Between a rover's battery opening and its screwed lid, something must keep out standing water and blown desert dust, and survive the lid being lifted off for battery changes. With the opening's centre as datum, the opening is 208 × 112 mm with 6 mm corners, the flat seat round it measures 260 × 132 mm outside, and the lid is flat over 260 × 126 mm before its long edges turn up. Washers 12 mm across at (±120, ±44) hold the lid 1.6 mm above the seat, and 20 sets are built a year.

The lid stops at a fixed 1.6 mm, so the seal's thickness sets its squeeze. Closed-cell foam 2.4 mm thick is compressed by a third, and its closed cells don't soak up standing water.

The frame starts flush with the opening, at 208 × 112 mm, and is 7 mm wide. Its outside is then 222 × 126 mm, which uses the lid's flat width exactly. At the ends it stops at x = 111, 3 mm short of the washers, so no foam is trapped under them to upset the gap.

The inner corners repeat the opening's 6 mm radius, and the outer ones are 13 mm, which keeps the width constant round the bend.

It is laser-cut in one piece from self-adhesive sheet, so there is no joint to leak and no cutting die to pay for. The adhesive side goes on the lid, so the seal lifts away with it and stays clear of the modules.

The part in FreeCAD (millimetres):

```python
"""Battery gasket."""

import FreeCAD as App
import Part
from FreeCAD import Vector

GASKET_T = 2.4
HATCH_R = 6
BATTERY_W = 200
BATTERY_L = 104
BATTERY_DROP_PLAY = 4
LID_SEAL = 7


def block(w, h, start, end, r):
    box = Part.makeBox(w, h, end - start, Vector(-w / 2, -h / 2, start))
    upright = [
        e for e in box.Edges
        if abs(e.Vertexes[0].Z - e.Vertexes[-1].Z) > (end - start) / 2
    ]
    return box.makeFillet(r, upright)


def flat_frame(width, length, r, wall, t):
    """A flat frame round an opening."""
    outer = block(width + 2 * wall, length + 2 * wall, 0, t, r + wall)
    return outer.cut(block(width, length, 0, t, r))


BATTERY_OPENING = BATTERY_W + 2 * BATTERY_DROP_PLAY, BATTERY_L + 2 * BATTERY_DROP_PLAY

result = flat_frame(*BATTERY_OPENING, HATCH_R, LID_SEAL, GASKET_T)
Part.show(result)
```
